This piece carries a mower's wheel shaft and bolts the gearbox to the chassis. Stations run rearward from the mounting face, angles from the top, clockwise seen from the front.

- Chassis: 25 mm hole, 2 deep, with a 0.5 mm chamfer; four M4 screws on a 36 circle at 0, 90, 180 and 270°, reaching 9 in.
- Ball bearing 22 × 6, from -1.5 to 4.5. Needle cup 16 × 10, from 8.5 to 18.5. The shaft between is 12.
- Thrust washer 26.4 across, front face at 20; carrier 26.2 across behind it, to 28.4.
- Planet teeth start at 28.5 and sweep to radius 14.5.
- Ring gear: outside 42, shoulder at 30, spigot 38.96 × 1.5 pointing forward.
- Four M3 × 55 cap screws on a 34 circle at 45, 135, 225 and 315°, tips at 73; a 3 mm dowel at 22.5° on that circle, 4 deep.

Loads: 1,013 N on the ball bearing, 713 N on the needle, 110 N axial, 22.5 Nm. Wet outside. 10,000 a year.

Everything here hangs on two bearing seats in line with the register, so I turn the piece from 6061-T6 bar and cut register and both seats in one chucking. A casting would need the same cuts.

The ball bearing's seat is 21.985 mm, a light press, and ends in a shoulder that takes the push. The needle cup gets 15.96 mm and a cone to lead it in. Behind it the bore narrows to 14 mm, which leaves a floor at station 20 for the thrust washer. The carrier's room is 27 mm wide. A relief of 29.2 × 0.6 mm in front of the planets keeps their teeth off the aluminium.

The M3 screws' tips put their heads at station 18, so they sink in 7.2 mm wells. That leaves 10.5 mm of metal under each head but only 0.4 mm outside the well, a thin skin that carries no load. The M4 threads are 10 mm deep.

CAD program (OpenSCAD, mm):

```openscad
// Output flange.

$fn = 144;
eps = 0.01;

BODY_D = 42;
EDGE = 0.3;
BEARING_FIT = 0.015;
DOWEL_FIT = 0.02;
CUP_FIT = 0.04;
TAP_DRILL = 3.3;  // M4
FLANGE_L = 30;
PILOT_D = 25;
PILOT_H = 2;
PILOT_BLEND = 0.4;
MOUNT_CIRCLE = 36;
MOUNT_M = 4;
MOUNT_DEPTH = 10;
MOUNT_DRILLED = 12.5;
TIE_CIRCLE = 34;
TIE_TURN = 45;
TIE_HOLE = 3.2;
TIE_WELL_D = 7.2;
TIE_SEAT_AT = 18;
// centres each ring in the piece before it
SPIGOT_D = 39;
SPIGOT_H = 1.5;
SEAM = 0.1;
DOWEL_D = 3;
DOWEL_TURN = 22.5;
DOWEL_DRILLED = 5;
DOWEL_HOLE = DOWEL_D - DOWEL_FIT;
BALL_BEARING = [10, 22, 6];  // 6900-2RS: bore, outside, width
BALL_AT = -1.5;
NEEDLE_BEARING = [12, 16, 10];  // HK1210
NEEDLE_AT = 8.5;
BALL_SEAT_D = BALL_BEARING[1] - BEARING_FIT;
NEEDLE_SEAT_D = NEEDLE_BEARING[1] - CUP_FIT;
FLANGE_RELIEF_D = 19;
FLANGE_NECK_D = 14;
NEEDLE_LEAD = 3;
CARRIER_ROOM_D = 27;
PLANET_RELIEF = 0.6;  // keeps the ends of the steel planets' teeth off the flange
JOURNAL_AT = BALL_AT + BALL_BEARING[2];
RING_ROOT_D = 29.2;
RING_L = 13;
STAGES = 3;
// indexed by stage, 1 to 3
PLANET_W = [0, 8, 12, 8.5];
CARRIER_T = [0, 4.4, 4.4, 8];
WASHER_T = 0.3;
END_PLAY = 0.1;
GEARS_END = FLANGE_L + RING_L * STAGES - SPIGOT_H;
STAGE_L = [for (stage = [0:STAGES]) CARRIER_T[stage] + PLANET_W[stage] + WASHER_T + 3 * END_PLAY];
// the last stage, next to the flange
WASHER_AT = GEARS_END - END_PLAY - WASHER_T - STAGE_L[1] - STAGE_L[2];
PLANET_AT = WASHER_AT - END_PLAY - PLANET_W[3];
CARRIER_AT = PLANET_AT - END_PLAY - CARRIER_T[3];
CARRIER_ROOM_AT = CARRIER_AT - END_PLAY - WASHER_T;  // the thrust washer on this floor stops the output against a pull on the wheel

needle_end = NEEDLE_AT + NEEDLE_BEARING[2];
floor_at = FLANGE_L - SPIGOT_H;


// The point at a distance from one corner (diameter, z) towards another.
function toward(corner, other, size) =
    let (share = size / norm([(other[0] - corner[0]) / 2, other[1] - corner[1]]))
    [corner[0] + (other[0] - corner[0]) * share, corner[1] + (other[1] - corner[1]) * share];

// Corners (diameter, z), or (diameter, z, chamfer), as plain points.
function chamfered(corners) =
    let (n = len(corners))
    [for (k = [0:n - 1])
        let (c = corners[k])
        each len(c) == 3
            ? [toward(c, corners[(k + n - 1) % n], c[2]), toward(c, corners[(k + 1) % n], c[2])]
            : [c]];

module turned(corners) {
    rotate_extrude()
        polygon([for (p = chamfered(corners)) [p[0] / 2, p[1]]]);
}

// A hole down from z = 0, with a chamfered mouth.
module sunk_hole(d, depth, sink = EDGE) {
    turned([[0, eps], [d + 2 * sink, eps], [d + 2 * sink, 0], [d, -sink], [d, -depth], [0, -depth]]);
}

// A blind thread down from z = 0, with the tap drill's hole and point under it.
module tapped_hole(size, core, depth, drilled, sink = EDGE) {
    sunk_hole(size, depth, sink);
    turned([[0, eps - depth], [core, eps - depth], [core, -drilled], [0, -drilled - 0.3 * core]]);
}

module polar(radius, angle) {
    rotate(angle) translate([radius, 0, 0]) children();
}

module body() {
    pilot_blend = [for (a = [180:-7.5:90])
        [PILOT_D + 2 * PILOT_BLEND * (1 + cos(a)), PILOT_BLEND * (sin(a) - 1)]];
    turned([
        [BALL_SEAT_D, -PILOT_H, EDGE],
        [PILOT_D, -PILOT_H, EDGE],
        each pilot_blend,
        [BODY_D, 0, 0.2],
        [BODY_D, FLANGE_L - SEAM, 0.2],
        [SPIGOT_D, FLANGE_L - SEAM, EDGE],
        [SPIGOT_D, floor_at],
        [RING_ROOT_D, floor_at],
        [RING_ROOT_D, floor_at - PLANET_RELIEF],
        [CARRIER_ROOM_D, floor_at - PLANET_RELIEF, EDGE],
        [CARRIER_ROOM_D, CARRIER_ROOM_AT],
        [FLANGE_NECK_D, CARRIER_ROOM_AT, EDGE],
        [FLANGE_NECK_D, needle_end],
        [NEEDLE_SEAT_D, needle_end],
        [NEEDLE_SEAT_D, NEEDLE_AT],
        [FLANGE_RELIEF_D, NEEDLE_AT - NEEDLE_LEAD],
        [FLANGE_RELIEF_D, JOURNAL_AT],
        [BALL_SEAT_D, JOURNAL_AT]
    ]);
}

module tie_hole() {
    translate([0, 0, -eps]) {
        cylinder(d = TIE_WELL_D, h = TIE_SEAT_AT + eps);
        cylinder(d = TIE_HOLE, h = FLANGE_L + eps);
    }
}

difference() {
    body();
    for (k = [0:3]) {
        polar(MOUNT_CIRCLE / 2, 90 * k)
            rotate([180, 0, 0])
                tapped_hole(MOUNT_M, TAP_DRILL, MOUNT_DEPTH, MOUNT_DRILLED);
        polar(TIE_CIRCLE / 2, TIE_TURN + 90 * k)
            tie_hole();
    }
    polar(TIE_CIRCLE / 2, DOWEL_TURN)
        translate([0, 0, floor_at])
            sunk_hole(DOWEL_HOLE, DOWEL_DRILLED);
}
```
